Live 230 V terminals in the corner of a cabinet fan need a lid that comes off only with a tool. Origin: the fan's axis at the level of the terminal floor; x runs out along the diagonal, z up from the floor.

- Enclose x = 110 to 151, where the parts inside rise to z = 34.4, or to 37.8 over the thickest cord. The outer end must narrow at 45° to pass the corner of the cabinet's square hole.
- The floor is 2.5 mm thick, with a 4 mm high kerb along each side, inner faces at y = ±13.7. It is notched for snaps on the two slanted sides.
- Screw boss: x = 119, y = -17, top at z = 9, for a 2.9 mm tapping screw.
- Supply cord, up to 8.4 mm across, leaves at x = 151, y = 0, resting at z = 23. Under it a wall stands on the floor, 8.6 mm wide, from x = 148.8 to 151.
- Motor cable, 4.5 mm across, enters at x = 110, y = -7.5, centred at z = 13. Keep it down in its slot, which is open above, in a 17 mm high wall on the floor at x = 106.5 to 109.8, y = -13.5 to 0.
- V0; 100,000 a year.

One screw is enough to make this a tool-only cover, if the other end hooks itself. So a lug at the inner end takes the screw, and two snap tabs hold the nose under the floor.

The box is 27 mm wide, between the kerbs, and 40 mm high outside. Inside it is 38 mm high, which just clears the parts over the thickest cord. Walls are 1.8 mm up to a height of 24 mm and 1.4 mm above, and the nose narrows to 7.6 mm with 45° sides.

Each tab is freed by two slits 18 mm long, so it bends over about 21 mm. Its barb is 0.9 mm and its section 3 mm deep: 1.5 x 3 x 0.9 / 21² = 0.9% strain, which PC-ABS V0 takes.

A 9 mm notch lets the cord out. The other, 5 mm wide, ends 0.2 mm above the motor cable and so keeps it in its slot. Both notches are open below, so the cover lifts straight off; the two walls on the floor shut them under the cables. The mould is open-and-shut, with a stepped parting at the barbs and the lug.

CAD program (CadQuery, mm):

```python
"""Terminal cover."""

import math

import cadquery as cq

WALL, PLATE, PLAY = 2, 2.5, 0.2
RIB_DRAFT = 0.6
CABLE_D = 4.5
BOX_IN, BOX_OUT, BOX_W, BOX_NOSE, BOX_H, BOX_STEP, BOX_WALL, BOX_R = 110, 151, 27, 7.6, 40, 24, 1.8, 2.5
TAB_W, TAB_L, SLIT = 3.8, 18, 1.2
TAB_T = 3
TAB_BARB = 0.9
COVER_SCREW = (119, -17, 9)
GRIP_Y = -7.5
GRIP_Z = 13
SADDLE_H = 23
CORD_D = 8.4
BOSS_D = 6.2
NOTCHES = [(BOX_OUT, 0, CORD_D + 0.6, SADDLE_H + CORD_D), (BOX_IN, GRIP_Y, CABLE_D + 0.5, GRIP_Z + CABLE_D / 2 + PLAY)]  # x, y, width, height
CHAMFER = (BOX_W - BOX_NOSE) / 2


def upstand(x0, x1, y, width, height):
    """A drafted block on z = 0."""
    return (
        cq.Workplane("XY")
        .moveTo((x0 + x1) / 2, y)
        .rect(x1 - x0, width)
        .extrude(height, taper=RIB_DRAFT)
    )


def box_outline(grow):
    shift = grow * math.tan(math.radians(22.5))
    x0, x1, x2 = BOX_IN - grow, BOX_OUT - CHAMFER + shift, BOX_OUT + grow
    side, nose = BOX_W / 2 + grow, BOX_NOSE / 2 + shift
    points = [(x0, -side), (x1, -side), (x2, -nose), (x2, nose), (x1, side), (x0, side), (x0, -side)]
    return cq.Sketch().polygon(points).vertices().fillet(BOX_R + grow)


def box_body(grow, height):
    return cq.Workplane("XY").placeSketch(box_outline(grow)).extrude(height, taper=RIB_DRAFT)


cover = (
    box_body(-0.4, BOX_H)
    .union(box_body(0, BOX_STEP))
    .cut(box_body(-BOX_WALL, BOX_H - WALL))
    .edges(">Z")
    .fillet(1.2)
)

# a snap tab between two slits on each slanted face
rib_h = BOX_H - WALL
rib_t = TAB_T - 1.4
rib_grow = 2 * rib_h * math.tan(math.radians(RIB_DRAFT))
rib = (  # backed by a rib
    cq.Workplane("XY", origin=(-TAB_T + rib_t / 2, 0, 0))
    .rect(rib_t, TAB_W)
    .workplane(offset=rib_h)
    .rect(rib_t + rib_grow, TAB_W + rib_grow)
    .loft()
)
slit_y = (TAB_W + SLIT + 0.3) / 2
slits = (
    cq.Workplane("XY")
    .pushPoints([(0, -slit_y), (0, slit_y)])
    .rect(4.6, SLIT + 0.3)
    .extrude(TAB_L, taper=RIB_DRAFT)
)
hook = (
    cq.Workplane("XZ")
    .polyline([
        (-TAB_T, 0),
        (0.1 - TAB_T, -PLATE - 2.6),
        (-0.5, -PLATE - 2.6),
        (TAB_BARB, -PLATE - 0.6),
        (TAB_BARB, -PLATE - PLAY),
        (0, -PLATE - PLAY),
        (0, 0),
    ])
    .close()
    .extrude(TAB_W / 2, both=True)
)


def on_slant(part, s):
    return part.rotate((0, 0, 0), (0, 0, 1), s * 45).translate((BOX_OUT - CHAMFER / 2, s * (BOX_W - CHAMFER) / 2, 0))


for s in (1, -1):
    cover = cover.union(on_slant(rib, s)).cut(on_slant(slits, s)).union(on_slant(hook, s))

# a lug for the screw that holds the inner end, and notches for the supply cord and the motor's cable
lug_r = BOSS_D / 2 + 0.5
lug = (
    cq.Workplane("XY", origin=COVER_SCREW)
    .moveTo(-lug_r, BOSS_D / 2 + 1)
    .lineTo(-lug_r, 0)
    .threePointArc((0, -lug_r), (lug_r, 0))
    .lineTo(lug_r, BOSS_D / 2 + 1)
    .close()
    .moveTo(0, 0)
    .circle(1.6)
    .extrude(PLATE)
)
cover = cover.union(lug)
for x, *sizes in NOTCHES:
    cover = cover.cut(upstand(x - 4, x + 4, *sizes))

result = cover
```
